We need 300 a year of the stop that ends a robot arm's backward swing, at 100.5° from vertical. It stands on a flat ledge in an aluminium casting, 87 mm below the arm's pivot axis; the ledge runs from 64.5 to 82.5 mm behind that axis and is 62 mm wide. At the stop the arm's underside is a hollow arc of 287.4 mm radius, whose centre lies 145 mm along the arm from the pivot and 335.4 mm off its centreline, and it recedes 0.13 mm per mm to either side of the middle. The drive can push with 333 N m about the pivot, and coolant and oil reach the stop.

With the contact about 71 mm off the pivot, the stop sees 333 / 0.071 ≈ 4.7 kN on a ledge only 18 mm deep. The block uses nearly all of it: 60 × 16 mm, just inside the edges.

Oil and coolant point to NBR, and the small area to a hard grade, 90 Shore A. After draft and screw pockets about 690 mm² bears, which gives 7 MPa. That figure counts on full contact, so the top is moulded to the arm's surface at 100.5°: about 18 mm high in the middle and 22 mm at the ends, where the arm recedes.

Two M4 screws, 44 mm apart, hold it on 4 mm floors, their heads well below the face that the arm meets. All sides taper by 0.9 mm over 26 mm to free it from the mould.

The part in FreeCAD (millimetres):

```python
"""J2 rear buffer. J2 is the arm's pivot axis. The ledge is z = 0; x = 0 lies 10 mm behind the axis, and -x is backward."""

import math
import FreeCAD as App
import Part
from FreeCAD import Vector

SHOULDER_X, SHOULDER_Z = 10, 370
SCREW_HOLE = 4.5  # M4


def polar(radius, angle, centre=(0, 0)):
    return centre[0] + radius * math.cos(math.radians(angle)), centre[1] + radius * math.sin(math.radians(angle))


def box(z, u0, u1, v0, v1, r):
    """A rectangular wire with rounded corners at height z."""
    corners = [(u1 - r, v1 - r), (u0 + r, v1 - r), (u0 + r, v0 + r), (u1 - r, v0 + r)]
    arcs = [[Vector(*polar(r, 90 * k + turn, centre), z) for turn in (0, 45, 90)]
            for k, centre in enumerate(corners)]
    edges = []
    for here, after in zip(arcs, arcs[1:] + arcs[:1]):
        edges.append(Part.Arc(*here).toShape())
        edges.append(Part.LineSegment(here[2], after[0]).toShape())
    return Part.Wire(edges)


J2_RANGE, STOP_LEAD = (-100, 130), 0.5  # the controller's limits of lean; the buffers are met this much later
BACK_STOP_SCREWS = [(-63.5, y) for y in (22, -22)]
BACK_STOP_Z = 283
BARREL_R, WAIST_Z, ARM_TAPER = 78, 145, 0.13  # in the middle plane; the barrel falls by the taper toward the sides
WAIST = 48  # behind the arm's centreline

BUFFER_FLOOR = 4  # under the screws' washers


def arm_hollow(seat_z, lean):
    """The space in the hollow arc from the arm's waist to its barrel, at the end of the range."""
    hollow = (WAIST_Z ** 2 + WAIST ** 2 - BARREL_R ** 2) / (2 * (BARREL_R - WAIST))
    arm = App.Placement(Vector(SHOULDER_X, 0, SHOULDER_Z - seat_z), App.Rotation(Vector(0, 1, 0), lean))
    centre = arm.multVec(Vector(-WAIST - hollow, 0, WAIST_Z))
    left, right = [Part.makeCone(hollow, hollow + ARM_TAPER * 100, 100, centre, Vector(0, side, 0))
                   for side in (1, -1)]
    return left.fuse(right)


def make_j2_rear_buffer():
    """Its top is the arm's own face at the end of the range, so that all of it bears at once."""
    plans = [box(z, i - 71.5, -55.5 - i, i - 30, 30 - i, 3) for z, i in ((0, 0), (26, 0.9))]
    buffer = Part.makeLoft(plans, True, True)
    buffer = buffer.common(arm_hollow(BACK_STOP_Z, J2_RANGE[0] - STOP_LEAD))
    for x, y in BACK_STOP_SCREWS:
        buffer = buffer.cut(Part.makeCylinder(SCREW_HOLE / 2, BUFFER_FLOOR, Vector(x, y, 0)))
        buffer = buffer.cut(Part.makeCone(9.5 / 2, 9.5 / 2 + 0.02 * 26, 26, Vector(x, y, BUFFER_FLOOR)))
    return buffer


result = make_j2_rear_buffer()
Part.show(result)
```
